A welded machine frame needs cross members that tie its left and right sides together and carry sheet panels, a chip trough and part of a heavy beam.

- Fits between two tube faces 1643 mm apart, square to both, and is welded all round.
- The posts and side members that it meets are 63.5 mm square, except two posts that are 82.55 mm deep and need to be flush at the front only; panels run across the joints.
- Sheets and plates are welded anywhere along its sides.
- Worst load: 1300 N down at mid-length, with no help counted from the beam above.
- Indoors, painted with the frame, with aluminium chips and oil mist about.
- 800 a year.

The job is a plain strut with flat faces, so I use stock square tube in S235, which welds easily and comes in its neighbours' size. At 63.5 mm square its faces lie flush with theirs.

With a 3.2 mm wall the section modulus is about 14,200 mm³. The load gives 1300 × 1643 / 4 / 14,200 = 38 MPa even with the ends counted as free to turn, far below the 235 MPa yield.

Both ends are sawn square at 1643 mm. There are no holes: everything that meets the tube is welded on, and one plain length serves every position.

The part in OpenSCAD (millimetres):

```openscad
// Long tube.

$fn = 96;

TUBE = 63.5;
TUBE_WALL = 3.2;
TUBE_R = 4.8;
FRAME_HALF = 885;
INNER = FRAME_HALF - TUBE;
eps = 0.01;

length = 2 * INNER;
wide = TUBE;
high = TUBE;
wall = TUBE_WALL;

// A centred rectangle with rounded corners.
module oblong(size, radius) {
    offset(r = radius)
        square([size.x - 2 * radius, size.y - 2 * radius], center = true);
}

rotate([90, 0, 90])
    difference() {
        linear_extrude(height = length, center = true)
            oblong([wide, high], TUBE_R);
        linear_extrude(height = length + 2 * eps, center = true)
            oblong([wide - 2 * wall, high - 2 * wall], max(TUBE_R - wall, 0));
    }
```
